Under the tail of a robotic mower's floating shell we need a hold for four fingers, reached from behind and below, that also serves as rear bumper. It mounts against a flat face under the shell, in a notch 104.4 mm wide and 3 mm deep, with four bosses for 3.5 mm tapping screws, 31.5 and 43 mm each side of the centre; from that face and that screw line, the chassis offers a ledge 39 mm wide and 4 mm thick, with its underside 17 mm down and its tip 12 mm behind, and a rim that ends 4.7 mm ahead, with its top 9 mm down. The shell moves 8 mm rearward, 5 mm forward and 3 mm sideways; a lifting hand must first raise it by 3.5 mm, then take the chassis by the ledge with up to 200 N. It lives outdoors, and 30,000 are needed a year.

The hand's force should go straight into the chassis, so the grip gets a shelf under the ledge, 3.5 mm below it. The shelf is 3.5 mm thick and spans 46 mm between two webs. Taken as a beam 17 mm deep, it sees about 200 × 46 / 8 / 35 = 33 MPa, which suits PA6-GF30; the rear wall helps.

The float sets the gaps:
- The slot over the shelf leaves about 3.6 mm each side of the ledge and 5.7 mm behind it.
- The shelf starts 5.7 mm behind the rim.
- With the shell fully back, 3 mm of shelf still lies under the ledge.

The pocket is about 97 mm wide inside, enough for four fingers, and open toward the chassis. The pocket is open below and the slot over the shelf is open above, so the grip leaves a plain two-part mould. The outer corners have a 10 mm radius, for the hand and for bumps. The pocket's lower edge, which the fingers pull on with up to 200 N, is just 2.4 mm thick and would dig into them if it were square, so it is rounded by 1 mm on both sides; that leaves less than 0.5 mm of it flat.

The part in FreeCAD (millimetres):

```python
"""Grip. A pocket for four fingers from below, open toward the chassis.

z points up and y to the rear; the shell's flat face lies at z = 152, the screw line at y = 109.
"""

import math
import FreeCAD as App
import Part
from FreeCAD import Vector

DRAFT, RIB_DRAFT = 1.0, 0.6  # degrees
SIDES = (1, -1)  # left, right
SHELL_FOOT = 57
OPENING_FRONT = [(-89, SHELL_FOOT), (-33, 172), (-26, 178), (-14, 181)]
OPENING_REAR = [OPENING_FRONT[-1], (18, 179), (46, 164), (66, 140)]
OPENING_END = [OPENING_REAR[-1], (76, 133), (112, 128), (115, 149), (190, 149)]  # lower edge of the shell, as (y, z); the grip's face lies GRIP_SEAT above its last point
GRIP_SEAT = 3
GRIP_WIDTH, GRIP_Y, GRIP_Z, GRIP_WALL, GRIP_CORNER = 104, (104.5, 130.5), (108, OPENING_END[-1][1] + GRIP_SEAT), 3.5, 10
GRIP_SCREWS, SHELF_WIDTH, SHELF_Y = [(31.5, 109), (43, 109)], 46, 110
LEDGE_GAP = 3.5
CHASSIS_WALL = 4
RIM_Z = 139  # top of the chassis' ledge; the rim's top lies 4 higher


def lean(height, degrees=DRAFT):
    return height * math.tan(math.radians(degrees))


def paired(places):
    """Each place on the left, and its twin on the right."""
    return [(side * x, y) for x, y in places for side in SIDES]


def peg(d, root, tip, x, y, draft=RIB_DRAFT):
    """A boss or a core pin at (x, y): d across at z = root, and narrowing to z = tip."""
    r, high = d / 2, abs(tip - root)
    return Part.makeCone(r, r - lean(high, draft), high, Vector(x, y, root), Vector(0, 0, math.copysign(1, tip - root)))


def contour(oblong, corner, z, by=0.0):
    """An oblong (width, depth, y of its centre) at height z, with its sides moved outward."""
    width, depth, y = oblong
    a, b = width / 2 + by, depth / 2 + by
    if not corner:
        points = [Vector(a, y - b, z), Vector(a, y + b, z), Vector(-a, y + b, z), Vector(-a, y - b, z)]
        return Part.makePolygon(points + points[:1])
    r = corner + by
    i, j = a - r, b - r
    up = Vector(0, 0, 1)
    return Part.Wire([
        Part.makeLine(Vector(a, y - j, z), Vector(a, y + j, z)),
        Part.makeCircle(r, Vector(i, y + j, z), up, 0, 90),
        Part.makeLine(Vector(i, y + b, z), Vector(-i, y + b, z)),
        Part.makeCircle(r, Vector(-i, y + j, z), up, 90, 180),
        Part.makeLine(Vector(-a, y + j, z), Vector(-a, y - j, z)),
        Part.makeCircle(r, Vector(-i, y - j, z), up, 180, 270),
        Part.makeLine(Vector(-i, y - b, z), Vector(i, y - b, z)),
        Part.makeCircle(r, Vector(i, y - j, z), up, 270, 360),
    ])


def slab(oblong, corner, root, tip, by=0.0, draft=DRAFT):
    """A round-cornered oblong, grown by so much at z = root and narrowing to z = tip."""
    narrowed = by - lean(abs(tip - root), draft)
    return Part.makeLoft([contour(oblong, corner, root, by), contour(oblong, corner, tip, narrowed)], True, True)


def between(points, z, half_width=260):
    """All that lies between a side profile and the height z."""
    points = points + [(points[-1][0], z), (points[0][0], z), points[0]]
    profile = Part.makePolygon([Vector(-half_width, y, height) for y, height in points])
    return Part.Face(profile).extrude(Vector(2 * half_width, 0, 0))


def shelf_room():
    """Over the grip's shelf, where the chassis' ledge lies."""
    rear = GRIP_Y[1] - GRIP_WALL
    return slab((SHELF_WIDTH + 0.8, 40, rear - 20), 1, GRIP_Z[1], RIM_Z - CHASSIS_WALL - LEDGE_GAP)


w, (front, rear), (foot, top) = GRIP_WALL, GRIP_Y, GRIP_Z
plan, shelf = (GRIP_WIDTH, 100, rear - 50), RIM_Z - CHASSIS_WALL - LEDGE_GAP - w

grip = slab(plan, GRIP_CORNER, top, foot)
grip = grip.cut(slab(plan, GRIP_CORNER, foot, top - w, 0.3 - w, RIB_DRAFT))
grip = grip.fuse(slab((SHELF_WIDTH + 2 * w, 30, rear - 16), 0, top, shelf)).removeSplitter()
grip = grip.cut(between([(0, top), (front, top), (front + lean(w), top - w), (SHELF_Y - lean(top - w - shelf), top - w), (SHELF_Y, shelf), (SHELF_Y + 6, foot)], foot - 1))
grip = grip.cut(shelf_room())
for x, y in paired(GRIP_SCREWS):
    grip = grip.cut(peg(4, top, top - w, x, y))
grip = grip.removeSplitter()

# both sides of the lower edge, for the fingers, without its short front ends
lower_edge = [
    e for e in grip.Edges
    if all(abs(v.Z - foot) < 0.001 for v in e.Vertexes) and e.CenterOfMass.y > SHELF_Y + 6.1
]
grip = grip.makeFillet(1, lower_edge)

result = grip
Part.show(result)
```
